A vertical ball screw hangs in a pair of angular contact bearings, held by a lock nut. The screw's thread starts too far up for the nut to reach the bearing, so something must fill the gap.

Heights count upward from the top face of the upper bearing's inner ring.
- Screw end: 10 mm diameter; thread M10 × 1 from 4 to 20 mm.
- Lock nut: 5 mm high, 16 mm across flats. It must sit wholly on full thread.
- Inner ring: 15.1 mm outside diameter. The fixed outer ring begins at 15.2 mm and must not be touched.
- Fixed retainer plate round the screw: hole 21 mm, top at 4 mm.
- A coupling begins at 21.5 mm.
- Load: 530 N along the axis at peak, plus the nut's clamping force. It turns at up to 3,000 rpm.
- Dry, greased surroundings; 120 a year.

The nut needs a square, stiff seat above the start of the thread, and the force may enter the inner ring only. A plain ring turned from C45 bar does this.

It is 6 mm long, so the nut starts 2 mm past the thread's run-out and ends at 11 mm, well below the coupling. The outside is 14 mm. That stays inside the 15.1 mm inner ring and leaves 3.5 mm to the retainer all round. The bore is 10.1 mm, which slides over the journal and keeps the ring nearly central at speed.

With 0.3 mm chamfers outside, each face keeps about 61 mm². The 530 N peak makes 9 MPa. Even a clamping force ten times as high makes only 87 MPa, so mild hardness is enough.

The faces must be parallel, or the nut would bend the screw. The second face is therefore turned in soft jaws. Tumbling takes off the burrs, and blackening suits a greased place.

The part in build123d (millimetres):

```python
"""Z spacer."""

from build123d import *

HOME = Location()
CUT = Mode.SUBTRACT


def mid(span):
    return sum(span) / 2


B7000 = (10, 26, 8)
Z_SPACER_H = 6


def boss(d, span, seats=(HOME,), mode=Mode.ADD):
    """A round of diameter d along the z of each seat."""
    with Locations(*(seat * Pos(0, 0, mid(span)) for seat in seats)):
        Cylinder(d / 2, abs(span[1] - span[0]), mode=mode)


def bore(d, span, seats=(HOME,)):
    boss(d, span, seats, CUT)


with BuildPart() as part:
    boss(14, (0, Z_SPACER_H))
    bore(B7000[0] + 0.1, (0, Z_SPACER_H))
    chamfer(part.edges().filter_by(GeomType.CIRCLE).group_by(SortBy.RADIUS)[-1], 0.3)

result = part.part
```
